A long cradle tips between two legs of a welded S355 yoke; this is the leg without the drive. From the tipping axis, the yoke's top lies 673 mm up. The yoke's box section is 250 mm deep and covers the upper 305 mm of the leg, to which it is welded. At the axis the leg takes a bearing housing from outside, with a 130 mm spigot, a 180 mm flange and six M10 screws on 155 mm. The bearing floats endwise, so it brings only a radial load: 4.9 kN at rest. The axis must line up with the opposite leg, and the cradle's side runs 75 mm inside the leg. Build ten a year for a hall with coolant mist.

Alignment matters more than strength here. The leg is one flat plate of 25 mm S355, laser-cut with stock in the bore. It is bored in line with the other leg only after the yoke is welded, because welding would move a finished bore.

The upper 305 mm is 250 mm wide, to match the box it is welded to. Below that it tapers to a round end of 200 mm, which seats the 180 mm flange with 10 mm to spare.

At the bore two bridges of 35 x 25 mm remain, each with a 10 mm screw hole in it: 4,900 / 1,250 = 4 MPa. The thickness is therefore set by thread length and stiffness: 25 mm gives two and a half diameters for the M10 screws. The 130 mm bore has a lead-in on the outer face, where the housing enters.

The part in CadQuery (millimetres):

```python
"""Idle leg."""

import cadquery as cq

SEAT_LEAD_IN = 0.5
HEAVY = 25
FACING = 2  # milled off a plate where a slewing ring seats

FOOT_PLATE_Z = 2195
RING_H = 56
YAW_RING_Z = FOOT_PLATE_Z + FACING - RING_H
TURNTABLE_Z = YAW_RING_Z + FACING - HEAVY
RISER = (400, 40, 35)
YOKE_TOP = TURNTABLE_Z - RISER[2] - HEAVY
YOKE_D = 250
YOKE_STUB = 305
PITCH_Z = 1385
LEG_L = YOKE_TOP - PITCH_Z
IDLE_BOSS = 200
PILLOW_D = 130
PILLOW_SCREWS = (155, 6)  # pitch circle diameter, count

knee = LEG_L - YOKE_STUB
leg = (
    cq.Workplane("XY")
    .moveTo(IDLE_BOSS / 2, 0)
    .lineTo(YOKE_D / 2, knee)
    .lineTo(YOKE_D / 2, LEG_L)
    .lineTo(-YOKE_D / 2, LEG_L)
    .lineTo(-YOKE_D / 2, knee)
    .lineTo(-IDLE_BOSS / 2, 0)
    .threePointArc((0, -IDLE_BOSS / 2), (IDLE_BOSS / 2, 0))
    .close()
    .extrude(HEAVY)
    # machined bore, with a lead-in on the top face
    .faces(">Z")
    .workplane(origin=(0, 0, HEAVY))
    .cskHole(PILLOW_D, PILLOW_D + 2 * SEAT_LEAD_IN, 90)
    .polarArray(PILLOW_SCREWS[0] / 2, 0, 360, PILLOW_SCREWS[1])
    .hole(10)
)

result = leg
```
